One M8 bolt on each side of a powered wheelchair holds both the side panel and an end of the lap belt, and this piece carries that bolt through the frame tube. Measured outward from the tube's outer face, the panel begins at 8 mm, and the belt's steel end plate, 2 mm thick with an eye 24 mm across, lies against the panel; the tube is 6061 aluminium, 26 mm wide with 2 mm walls and a 14 mm hole through both, and is heat-treated after welding. The bolt clamps with 10 kN, the belt pulls with up to 500 N, a load on the armrest tries to rock the panel with about 18 N m at this bolt, and 20 pieces are needed a year.

The bolt needs a solid path through the tube and across the gap to the belt plate. One turned piece gives both: a 13.9 mm shank that passes the tube's 26 mm, and a head that stands on its outer face. 6061 bar welds to the tube and hardens with it.

The head is 6 mm high, because the belt plate takes 2 of the 8 mm gap. It is 24 mm across like the plate's eye, so the eye is pressed over its whole width. Under 10 kN a seat of that size stays closed up to about 10,000 x 0.024 / 8 = 30 N m, against the 18 asked.

The bore is 9 mm. A 1.5 mm chamfer at the shank's inner end takes the weld, which is dressed flush for the nut.

CAD program (CadQuery, mm):

```python
"""Belt spacer. Z points outward from the tube's inner face; the tube's outer face is at z = 26."""

import cadquery as cq

CLEAR = {3: 3.4, 4: 4.5, 5: 5.5, 6: 6.6, 8: 9}  # clearance holes, ISO 273

OVAL_W = 26
CRUSH_D = {6: 12, 8: 14}  # sleeves welded through the tubes at each bolt
WELD_CHAMFER = 1.5  # filled and dressed flush
PANEL_GAP = 8
PANEL_SEAT_D = 24
BELT_PLATE_T = 2

# shank, its length and chamfer; head and its length; bore
d, length, c = CRUSH_D[8] - 0.1, OVAL_W, WELD_CHAMFER
head, high = PANEL_SEAT_D, PANEL_GAP - BELT_PLATE_T
hole = CLEAR[8]

# A shank that passes both walls of a tube, and a head that stands on it.
result = (
    cq.Workplane("XY")
    .circle(d / 2)
    .extrude(length)
    .faces("<Z")
    .edges()
    .chamfer(c)
    .faces(">Z")
    .workplane()
    .circle(head / 2)
    .extrude(high)
    .faces(">Z")
    .edges()
    .chamfer(0.3)
    .faces(">Z")
    .workplane()
    .hole(hole)
    .edges("%CIRCLE")
    .edges(cq.selectors.RadiusNthSelector(0))
    .chamfer(0.3)
)
```
